A prosthetic finger of printed nylon forks round a 9 mm wide aluminium post and swings on a hardened 3 mm pin that turns in the post. When a visitor pushes the open finger back, each side of the fork takes about 820 N from the pin. The nylon should see no more than 45 MPa.

Please design what goes between pin and nylon. There is one on each side of four fingers, so 1,600 a year.

From the post's middle, the fork's cheeks begin at 4.7 mm and end at about 7.8 mm. Round the pin's centre the nylon reaches out to 5.2 mm radius. The pin must stay fixed to the finger, and the finger must not rub its nylon on the post. The joint is open to dust and is greased at assembly.

Pressure on the nylon sets the diameter. The bare pin over the 3.1 mm cheek would give 820 / (3 × 3.1) = 88 MPa. At 7 mm outside, with 2.9 mm in full contact, it is 820 / (7 × 2.9) = 40 MPa, and 1.7 mm of nylon is left round the bush.

The length is 3.2 mm. From the cheek's outside the bush reaches 0.1 mm past its inner face, so the anodised end runs against the post and the nylon stays clear.

It is turned from aluminium 7075-T6, with outside and bore cut in one chucking so that both sides of the fork line up. The bore is 2.98 mm, a press fit on the pin, and the bush is itself pressed into a 6.92 mm hole in the nylon. Together they fix the pin to the finger. Both ends of the bore are chamfered, because the pin enters one bush from outside and the other from inside. A 0.3 mm chamfer on one outer edge starts the bush in its hole.

CAD program (CadQuery, mm):

```python
"""Knuckle bush. Spreads the knuckle pin's load in a cheek of the first segment, and runs against the post's side.
z = 0 is the end that faces the post, 4.6 mm from the post's middle, and z runs outward along the pin. This end goes into the cheek first."""

import cadquery as cq

FINGER_PIN = 3
PRESS = 0.02
KNUCKLE_BUSH = (7, 3.2)
LEAD_IN = 0.3

(outside, length), bore = KNUCKLE_BUSH, FINGER_PIN - PRESS
bush = (
    cq.Workplane("XY")
    .circle(outside / 2)
    .extrude(length)
    .faces("<Z")
    .edges()
    .chamfer(LEAD_IN)
    .faces(">Z")
    .workplane()
    .hole(bore)
    .edges("%CIRCLE")
    .edges(cq.selectors.RadiusNthSelector(0))
    .chamfer(0.4 / 2)
)

result = bush
```
